A 750 W servo motor drives a toothed belt inside a cast case, and this part holds the motor and lets a fitter set the belt's tension. Use the motor's axis and the case floor as datum, with x along the belt.

The motor comes through a window in the floor, its flange face level with the floor. The flange is 80 square, with a 70 mm pilot standing 3 mm proud and four 5.5 mm clearance holes on a 90 circle at 45°. The case has four M6 threads at x ±26, y ±53. The milled floor round the window is 100 by 130 mm. The motor's pulley starts 17 mm above the floor.

Belt pull is about 130 N at peak, and the motor weighs 3.1 kg. Allow ±2.5 mm of movement along x. It's dry inside the case. We make 300 a year.

A flat plate on the case floor does the whole job: motor behind, pulley in front. It's laser cut from 6 mm S235, then drilled and tapped in a jig and zinc plated.

The motor's own holes are plain, so the plate carries the M5 threads, and 6 mm gives them a little over one diameter of grip. The centre hole is 70.3 for the 70 mm pilot. The M6 screws pass through slots with 5 mm of travel along the belt, and the motor slides with the plate when they're slack.

At 88 by 124 mm the plate keeps at least 3 mm from the edge of the milled floor at full travel. Plate and M6 heads together stand 12 mm high, under the pulley at 17.

The part in CadQuery (millimetres):

```python
"""A4 motor plate."""

import cadquery as cq

PILOT, PCD, BOLT = 70, 90, 5  # AC servo motor 80 flange
CLEAR, TRAVEL = 6.6, 5
A4_PLATE_HALF, A4_PLATE_T, A4_PLATE_BOLTS = (44, 62), 6, (26, 53)

# A motor's plate, with slots that tension the belt.
result = (
    cq.Workplane("XY")
    .box(2 * A4_PLATE_HALF[0], 2 * A4_PLATE_HALF[1], A4_PLATE_T, centered=(True, True, False))
    .edges("|Z")
    .fillet(12)
    .faces(">Z")
    .workplane(origin=(0, 0, 0))
    .tag("top")
    .hole(PILOT + 0.3)
    .workplaneFromTagged("top")
    .rarray(2 * A4_PLATE_BOLTS[0], 2 * A4_PLATE_BOLTS[1], 2, 2)
    .slot2D(TRAVEL + CLEAR, CLEAR)
    .cutThruAll()
    .workplaneFromTagged("top")
    .polarArray(PCD / 2, 45, 360, 4)
    .hole(BOLT)
)
```
